Dealers open this cover on a robot's back to reach plugs, and warm air leaves through it.

It closes an opening 151 mm square with 8.5 mm corners in a white plastic shell, and must lie flush. Four posts with M3 threads stand behind it, 132 mm apart across and 130 mm up and down, centred on the opening; their ends lie 2 mm below the shell's outer face. The power board behind reaches 52 mm above the centre. A locker overhangs the hatch and keeps drips off.

Air needs at least 400 mm² of opening, above the board, and no gap wider than 4 mm. The only load is a hand leaning on it. Quantity: 1,000 a year, indoors.

The posts end 2 mm below the surface, so a flat sheet 2 mm thick lies flush on them with no rim or step. It is aluminium 5052-H32, powder-coated white to match the shell. A laser cuts outline, holes and vents in one go, so no die is needed.

The sheet is 150 mm square with 8 mm corners, for a gap of 0.5 mm all round. Four 3.4 mm holes take the M3 screws. The coat adds about 0.07 mm to every face and edge, which gap, holes and flush fit can bear.

For the air I put a row of 13 upright slots, 14 × 3 mm, centred 61 mm above the middle. They start 2 mm above the board's top edge, where the warm air rises. Together they open about 520 mm², or 490 mm² once coated. The 8 mm pitch leaves 5 mm of metal between slots, and the row ends well short of the screws.

In ABS, like the shell, the sheet would be too soft for a leaning hand. Taken as a strip 150 mm wide on a 132 mm span (I = 100 mm⁴, E = 2,300 MPa), with 100 N in the middle, it would bow 100 × 132³ / (48 × 2,300 × 100) = 21 mm towards the power board. For aluminium, with 70,000 MPa, the same sum gives 0.7 mm. Posts at the corners alone hold a sheet less well than that, so I reckon with about twice the bow, 1.4 mm.

The part in build123d (millimetres):

```python
"""Hatch."""

from build123d import *

CLEAR = {3: 3.4, 4: 4.5, 5: 5.5, 6: 6.6, 10: 10.5}
HATCH_W = 150
HATCH_H = 150
HATCH_T = 2  # aluminium; ABS of this thickness is too soft for a leaning hand
HATCH_SCREWS = (132, 130)
GRILLE_PITCH = 8
VENT, VENT_AT, VENT_COUNT = (14, 3), 61, 13  # in the hatch, above the power board and sheltered by the locker


def grid(size, at=(0, 0)):
    """The four corners of a rectangle of that size."""
    return [(at[0] + i * size[0] / 2, at[1] + j * size[1] / 2) for i in (-1, 1) for j in (-1, 1)]


with BuildPart() as hatch:
    with BuildSketch():
        RectangleRounded(HATCH_W, HATCH_H, 8)
        with Locations(*grid(HATCH_SCREWS)):
            Circle(CLEAR[3] / 2, mode=Mode.SUBTRACT)
        with Locations((0, VENT_AT)), GridLocations(GRILLE_PITCH, 0, VENT_COUNT, 1):  # air comes in through the base and leaves here
            SlotOverall(*VENT, rotation=90, mode=Mode.SUBTRACT)
    extrude(amount=HATCH_T)

result = hatch.part
```
